Cooling air for a warm pump housing must be drawn inward along its radial fins before it reaches a fan, and this guide separates the fins from the fan. Taking the shaft axis and the tops of four housing bosses as datum, the bosses have M5 threads at 115.5 mm radius, every 90°; the fins end 0.5 mm below, most of them running from 70 to 126 mm radius, round a hub of 24 mm radius, and the housing lies 14 mm below at the guide's edge. The fan's blades sweep from 39 to 84 mm radius, 3.5 mm above the datum, at 1,425 rpm, and a cover with a flange of 121 mm outside radius is clamped on top by the same screws; the yearly need is 1,500.

A flat ring is enough here, since the bosses and the cover's flange hold it. It is laser-cut from 1 mm DC01 sheet and painted.

- **Eye, 62 mm radius:** it lies 8 mm inside the start of the short fins, so air must pass nearly their whole length. Its free area is π × (62² − 24²) = 103 cm². The gap at the edge is 2π × 121 × 14 = 106 cm² before the fins take their share, so the eye does not throttle the flow.
- **Overlap with the fan:** the ring covers the outer 22 mm of the blades, which keeps the air they throw out from returning to the fins.
- **Thickness:** 1 mm leaves 2.5 mm to the turning blades. The fan's tip speed of 12.7 m/s gives about ½ × 1.2 × 12.7² = 97 Pa, or 3 N over the ring. That pushes it towards the fins, which stop it after 0.5 mm.
- **Outside radius, 121 mm:** it matches the cover's flange. Four 5.5 mm holes clear the M5 screws.

The part in build123d (millimetres):

```python
"""Front air guide."""

from collections import namedtuple
from build123d import *

FIN_END = 60
COVER_R = 115.5
COVER_FLANGE_R = 121
GUIDE_SHEET = 1
GUIDE_EYE_R = 62
Z = Vector(0, 0, 1)
CUT = Mode.SUBTRACT


def polar(r, angle, z=0):
    return Vector(r, 0, z).rotate(Axis.Z, angle)


def ring_of(r, angles, z=0):
    return [polar(r, a, z) for a in angles]


Holes = namedtuple("Holes", "name at out d depth how pitch", defaults=("drill", 0))
COVER_ANGLES = range(0, 360, 90)
COVER_TAPS = Holes("cover screws", ring_of(COVER_R, COVER_ANGLES, FIN_END), Z, 5, 10, "tap", 0.8)


def disc(r, bore_r=0):
    with BuildSketch() as s:
        Circle(r)
        if bore_r:
            Circle(bore_r, mode=CUT)
    return s.sketch


r = COVER_FLANGE_R
screws = COVER_TAPS
r = r
bore_r = GUIDE_EYE_R
thickness = GUIDE_SHEET
screws = screws

with BuildPart() as p:
    with BuildSketch():
        add(disc(r, bore_r))
        with Locations([(q.X, q.Y) for q in screws.at]):
            Circle(screws.d / 2 + 0.25, mode=CUT)
    extrude(amount=thickness)

result = p.part
```
